- Holds one suction cup beside a rail of a lifting gripper, and slides along the rail when slackened.
- Rail: 40 mm wide with a flat underside. Datum: its centre line, where two M8 threads 40 mm apart pull the part up against it.
- The cup hangs on an M16 × 1.5 stem, 80 mm from the datum and midway between the threads. Two nuts, 24 mm across flats, grip the part from above and below; the stem has room for 12 mm between them.
- Loads: 250 N down at the stem. With the tool turned upright, 250 N along the rail, acting 80 mm below the part.
- The cup must stay level within a few tenths of a millimetre.
- Handled often, with bare hands. 320 a year.

A flat plate does this job; a bent bracket would add a step and gain nothing. I use 10 mm S235, which fits the 12 mm between the nuts.

The critical line runs through the two screw holes. There 250 N at 80 mm gives 20 N m on (70 − 18) × 10² / 6 = 867 mm³, or 23 MPa. The tip sinks by less than 0.1 mm. Upright, the same moment twists the plate, at about 9 MPa.

The plate is 70 mm wide and 140 mm long. Its back edge lies 25 mm behind the rail's centre line, 5 mm past the rail, so the clamp bears on the full width. In front, 35 mm beyond the stem gives the nuts a full seat.

The outline and the 17 mm stem hole are laser-cut. The 9 mm screw holes are smaller than the plate is thick, so they are drilled. Corners have a 2 mm radius, and tumbling takes off the sharp edges before powder coating.

CAD program (CadQuery, mm):

```python
"""Cup tab."""

import cadquery as cq

CLEAR = {3: 3.4, 4: 4.5, 6: 6.6, 8: 9, 10: 11, 12: 13.5, 16: 17}
CUP_OUT = 80
TAB_W, TAB_L, TAB_T, TAB_BACK, TAB_R = 70, 140, 10, 25, 2
TAB_PITCH = 40

result = (
    cq.Workplane("XY")
    .box(TAB_W, TAB_L, TAB_T, centered=(True, True, False))
    .translate((0, TAB_L / 2 - TAB_BACK, 0))
    .edges("|Z")
    .fillet(TAB_R)
    .faces(">Z")
    .workplane(origin=(0, 0, 0))
    .pushPoints([(-TAB_PITCH / 2, 0), (TAB_PITCH / 2, 0)])
    .hole(CLEAR[8])
    .pushPoints([(0, CUP_OUT)])
    .hole(CLEAR[16])
)
```
